Pupils should see an animal, not a circuit board, at the front of their robot. This piece covers its distance sensor and turns with it, 90° each way. Sizes are in mm from the midpoint between the sensor's two round cans.

- Cans: 16 across, 26.5 apart, standing 12 out of the sensor's board. They must stay uncovered.
- A crystal on the board, 10.2 x 3.7 and 3.5 high, sits 7.9 above the midpoint.
- A self-adhesive foam pad, 8 x 10 and 1 thick, lies on the board between the cans.
- The turning axis is 13.1 behind the board's front.
- Room: screw heads pass 33 below. A cell holder stands 32 behind the axis, from 18 below the midpoint downward. The robot may reach 45 above.
- The sensor stands on thin pins, so keep the piece light.
- 3,000 a year.

The cans already look like eyes, so the piece is a flat cat's face with two holes. I cut it from 3 mm blue acrylic by laser, where a detailed outline costs only cutting time.

The eye holes are 16.4 mm, 0.2 mm clear round each can, so the cans locate the face and the foam pad only has to keep it on. With the pad's 1 mm behind it, the face would hit the 3.5 mm crystal, so a 10.7 x 4.2 mm slot lets the crystal in.

The face is about 58 mm wide and 56 mm high. The chin is 29 mm below the eyes and passes 4 mm over the screw heads. The jaw narrows to 24.5 mm each side at the level of the cell holder, which leaves about 7 mm when the head is turned fully.

Nose and mouth are one joined cut-out. The whiskers are 2.2 mm notches open at the cheek, with at least 3 mm of acrylic between them. The ear tips are rounded to 0.8 mm. The corners at all four whiskers' mouths are rounded to 0.5 mm: left sharp, the jaw would end in a point of about 40° under each lower whisker, which can scratch a pupil.

The part in CadQuery (millimetres):

```python
"""Cat face, lying on its back: heights run along y, and z = 0 is the side on the foam pad."""

import math

import cadquery as cq

ACRYLIC = 3
EYE_PITCH = 26.5
EYE_D = 16
EYE_PLAY = 0.4
FACE_BROW, FACE_EAR_ROOT, FACE_EAR_TIP = 13.8, 7.2, (15.6, 27.2)
FACE_TEMPLE, FACE_CHEEK, FACE_JOWL, FACE_JAW, FACE_CHIN = (26.1, 10.5), (28.9, -6.5), (27.6, -13.5), (24.5, -18.8), -29.1
FACE_TIP_R, FACE_ROOT_R = 0.8, 4
WHISKERS, WHISKER_W = (((18, -12.7), (31, -8.7)), ((17, -18.5), (30, -15.2))), 2.2
WHISKER_MOUTH_R = 0.5
FACE_NOSE_Z, FACE_NOSE, FACE_LIP_W = -12.1, (6.4, 3.4), 2.4
FACE_MOUTH, FACE_MOUTH_W = ((0, -18.7), (4, -19.6), (8.7, -18.1)), 1.6
CRYSTAL_Z = 7.9
CRYSTAL = (10.2, 3.7)
CRYSTAL_PLAY = 0.25

def other(spot):
    return -spot[0], spot[1]

def beside(arc, distance):
    """The three points of an arc, moved outwards from its centre."""
    points = [cq.Vector(*spot) for spot in arc]
    edge = cq.Edge.makeThreePointArc(*points)
    centre, scale = edge.arcCenter(), 1 + distance / edge.radius()
    return [(centre + (point - centre) * scale).toTuple()[:2] for point in points]

root = (FACE_EAR_ROOT, FACE_BROW)
face = (
    cq.Workplane("XY")
    .moveTo(*other(FACE_EAR_TIP))
    .lineTo(*other(root))
    .lineTo(*root)
    .lineTo(*FACE_EAR_TIP)
    .threePointArc(FACE_TEMPLE, FACE_CHEEK)
    .threePointArc(FACE_JOWL, FACE_JAW)
    .threePointArc((0, FACE_CHIN), other(FACE_JAW))
    .threePointArc(other(FACE_JOWL), other(FACE_CHEEK))
    .threePointArc(other(FACE_TEMPLE), other(FACE_EAR_TIP))
    .close()
    .extrude(ACRYLIC)
)
face = face.edges("|Z").edges(">Y").fillet(FACE_TIP_R)
face = face.edges("|Z").filter(lambda edge: abs(edge.Center().y - FACE_BROW) < 0.1).fillet(FACE_ROOT_R)

lip_h = FACE_NOSE_Z - FACE_MOUTH[0][1] + 0.4
openings = (
    cq.Workplane("XY")
    .rarray(EYE_PITCH, 1, 2, 1)                         # slip over the 16 mm cans of an HC-SR04
    .circle((EYE_D + EYE_PLAY) / 2)
    .extrude(ACRYLIC)
    .pushPoints([(0, CRYSTAL_Z)])
    .slot2D(*(size + 2 * CRYSTAL_PLAY for size in CRYSTAL))
    .extrude(ACRYLIC)
    .pushPoints([(0, FACE_NOSE_Z)])
    .slot2D(*FACE_NOSE)
    .extrude(ACRYLIC)
    .pushPoints([(0, FACE_NOSE_Z - lip_h / 2)])
    .rect(FACE_LIP_W, lip_h)
    .extrude(ACRYLIC)
)

outer = beside(FACE_MOUTH, FACE_MOUTH_W / 2)
inner = beside(FACE_MOUTH, -FACE_MOUTH_W / 2)
slots = (
    cq.Workplane("XY")
    .moveTo(*outer[0])
    .threePointArc(outer[1], outer[2])
    .tangentArcPoint(inner[2], relative=False)
    .threePointArc(inner[1], inner[0])
    .tangentArcPoint(outer[0], relative=False)
    .close()
    .extrude(ACRYLIC)
)
for (x0, y0), (x1, y1) in WHISKERS:
    slots = (
        slots.pushPoints([((x0 + x1) / 2, (y0 + y1) / 2)])
        .slot2D(math.hypot(x1 - x0, y1 - y0) + WHISKER_W, WHISKER_W, math.degrees(math.atan2(y1 - y0, x1 - x0)))
        .extrude(ACRYLIC)
    )

face = face.cut(openings).cut(slots).cut(slots.mirror("YZ"))

# where the whiskers open at the cheek, between its two ends
result = (
    face.edges("|Z")
    .filter(lambda edge: abs(edge.Center().x) > FACE_JAW[0] + 0.1 and edge.Center().y < FACE_CHEEK[1] - 0.1)
    .fillet(WHISKER_MOUTH_R)
)
```
